Two small ball bearings locate a worm shaft, but the housing's bore is plain and wider than they are. This piece seats them. Datum: inner face of the first bearing, z = 0, outward positive.

- Bearings: 13 mm outside, 4 mm wide, 0.5 mm apart, so z = 0 to 8.5. Their shields start inside 10.4 mm; the inner rings are 7.6 mm and turn.
- Housing: bore 15 mm up to z = 7, then 16 mm outward.
- A screwed sleeve, 15.6 mm outside, presses on the last outer ring at z = 8.5 with 30 N.
- A gear wheel turns beyond z = −5.
- Thrust: 18 N from the shaft, either way.
- It goes in from outside.
- 1,500 a year.

The piece must turn the step in the housing, which faces outward, into a shoulder behind the bearings. That makes it a cup with a collar, turned from 6061-T6 bar.

The pilot is 14.98 mm across and 10 mm long. Its collar, 15.9 x 0.9 mm, lands on the step at z = 7 and carries thrust toward the gear. The seat is 13 mm, which leaves a wall of 1 mm; the housing backs it along the pilot.

The floor is 3 mm thick and ends at z = −3, short of the gear. Its 11.4 mm hole lets it touch only the outer ring, clear of shield and inner ring.

The rim stops at z = 7.9, 0.6 mm before the last bearing's face. If it were flush, the sleeve could seat on the cup and leave the bearings loose. As it is, all 30 N reach the rings.

CAD program (CadQuery, mm):

```python
"""Bearing holder."""

import cadquery as cq

LEAD_IN = 0.3
SLIP = 0.02  # taken off a shaft that slides into its seat
FIXED_BEARING = (5, 13, 4, 7.6)  # 695, two face to face
WORM_BORE_D = 15
CUP_PILOT_L, CUP_COLLAR_L, CUP_COLLAR_D, CUP_FLOOR = 10, 0.9, 15.9, 3  # bearing holder; its rim stays clear of the retainer
RING_RELIEF_D = 11.4  # clears the 695's shields

# z = 0 is the inner end.
top = CUP_PILOT_L + CUP_COLLAR_L

cup = (
    cq.Workplane("XY")
    .circle((WORM_BORE_D - SLIP) / 2)
    .extrude(CUP_PILOT_L)
    .faces("<Z")
    .edges()
    .chamfer(0.5)
    .faces(">Z")
    .workplane()
    .circle(CUP_COLLAR_D / 2)
    .extrude(CUP_COLLAR_L)
    .faces(">Z")
    .workplane()
    .hole(FIXED_BEARING[1], top - CUP_FLOOR)
    .faces(">Z")
    .edges(cq.selectors.RadiusNthSelector(0))
    .chamfer(LEAD_IN)
    .faces(">Z")
    .workplane()
    .hole(RING_RELIEF_D)
)

result = cup
```
